Design the piece between the camera and the right-hand cheek of its cage on a small quadcopter. It should keep motor vibration from the picture, hold the camera's angle, and let the pilot reset it from level to 35° up.

Take the camera's pivot as datum, in mm. The gap between camera face and cheek is 1.9. The cheek offers two M2 × 4 screws from outside, through a 1.4 web: one 7.5 behind and 2.7 above the pivot, the other 0.8 behind and 10 below. Beside these, the camera leaves 1.4 free inward of its face. Its bezel, 8.2 to 10 ahead of the pivot at level, stands 0.2 proud of that face. The camera takes two M2 × 4 screws with heads 3.6 across and 0.8 high: one at the pivot, the other 2.8 ahead and 5.5 below it at level, swinging on a 6.2 radius. Their heads must lie inside the gap. A 1.3 key reaches them through openings in the cheek, which is recessed 0.5 over them so that they can back out. The camera weighs 15 g. Quantity: 500 a year.

Friction is enough to hold a 15 g camera. It and the damping both ask for something soft under the screw heads, so I choose TPU, injection moulded. The plate fills the 1.9 mm gap. Round hole and slot it is sunk by 0.9 mm, which hides the 0.8 mm heads and leaves 1 mm of TPU to be squeezed against the camera.

The pivot hole is 2.1 mm. The second screw runs in a 2.1 mm slot on the 6.2 mm radius, 35° long. Its ends are the tilt stops, so no other part is needed for that. At level, though, the camera's bezel comes close to the plate's front corner. Rounded to 2 mm like the others, that corner would reach 8.4 mm ahead of the pivot, 0.2 mm past the bezel's back edge. I therefore round it to 3.4 mm: it ends 7.9 mm ahead of the pivot, 0.3 mm clear of the bezel, which still leaves at least 0.4 mm of TPU round the sunk slot.

TPU would not hold an M2 thread for long. Two bosses, 5 mm across, therefore take 3 mm metal inserts, which are melted in. A 3 mm insert is longer than the plate is thick, so the bosses stand 1.1 mm past the camera's face, inside the 1.4 mm that is free there.

The part in OpenSCAD (millimetres):

```openscad
/*
Damper right. x runs to the craft's left from its middle, y to the tail, z up from the top of the base plate.

The brief's datum, the camera's pivot, is PIVOT (y, z). The left damper is drawn, then mirrored.
*/

$fn = 96;
eps = 0.01;

CHEEK_IN = 11.4;
PIVOT = [-38.5, 14.3];
TILT_MAX = 35;
// the clamp screw lies this far below the lens axis' direction
CLAMP_R = 6.2;
CLAMP_ANGLE = 63;
CLAMP_SLOT = 2.1;
DAMPER_SCREWS = [[-31, 17], [-37.7, 4.3]];
DAMPER = [
    [-27.4, 15.6, 2],
    [-30, 20.4, 2],
    [-42.6, 16.6, 2],
    [-47.6, 12.2, 3.4],  // the front corner's larger radius clears the bezel
    [-39.4, 1.2, 2],
    [-34.6, 1.2, 2],
    [-33, 9.6, 2]
];
DAMPER_BOSS_D = 5;
HEAT_INSERT_D = 3;
HEAT_INSERT_L = 3;
WAFER_D = 3.6;
WAFER_H = 0.8;
CAMERA_W = 19;

function unit(v) = v / norm(v);
function polar(r, a) = r * [cos(a), sin(a)];

// The arc of radius r that rounds corner p between its neighbours a and b.
function bend(a, p, b, r, steps = 24) =
    let (
        back = unit(a - p),
        on = unit(b - p),
        half = acos(back * on) / 2,
        centre = p + unit(back + on) * r / sin(half),
        from = p + back * r / tan(half) - centre,
        start = atan2(from.y, from.x),
        sweep = sign(cross(on, back)) * (180 - 2 * half)
    )
    [for (i = [0:steps]) centre + polar(r, start + sweep * i / steps)];

// A face through corners [x, y, radius].
module outline(corners) {
    n = len(corners);
    function at(k) = [corners[k % n].x, corners[k % n].y];
    polygon([
        for (k = [0:n - 1])
            each bend(at(k + n - 1), at(k), at(k + 1), corners[k][2])
    ]);
}

// The way of the camera's clamp screw, in (y, z).
module clamp_slot(width, steps = 24) {
    r = width / 2;
    first = 180 + CLAMP_ANGLE - TILT_MAX;
    last = first + TILT_MAX;
    translate(PIVOT)
        polygon(concat(
            [for (i = [1:steps - 1]) polar(CLAMP_R + r, first + TILT_MAX * i / steps)],
            [for (i = [0:48]) polar(CLAMP_R, last) + polar(r, last + 180 * i / 48)],
            [for (i = [1:steps - 1]) polar(CLAMP_R - r, last - TILT_MAX * i / steps)],
            [for (i = [0:48]) polar(CLAMP_R, first) + polar(r, first + 180 + 180 * i / 48)]
        ));
}

// Cuts its 2D child down from the outer face.
module pocket(depth) {
    translate([0, 0, -depth])
        linear_extrude(depth + eps)
            children();
}

module damper_left() {
    plate = CHEEK_IN - CAMERA_W / 2;
    translate([CHEEK_IN, 0, 0])
        rotate([90, 0, 90])
            difference() {
                union() {
                    translate([0, 0, -plate])
                        linear_extrude(plate)
                            outline(DAMPER);
                    for (s = DAMPER_SCREWS)
                        translate([s.x, s.y, -HEAT_INSERT_L])
                            cylinder(d = DAMPER_BOSS_D, h = HEAT_INSERT_L);
                }
                for (s = DAMPER_SCREWS)
                    pocket(HEAT_INSERT_L + eps)
                        translate(s)
                            circle(d = HEAT_INSERT_D);

                pocket(HEAT_INSERT_L)
                    translate(PIVOT)
                        circle(d = CLAMP_SLOT);
                pocket(WAFER_H + 0.1)
                    translate(PIVOT)
                        circle(r = WAFER_D / 2 + 0.15);

                pocket(HEAT_INSERT_L)
                    clamp_slot(CLAMP_SLOT);
                pocket(WAFER_H + 0.1)
                    clamp_slot(WAFER_D + 0.3);
            }
}

mirror([1, 0, 0])
    damper_left();
```
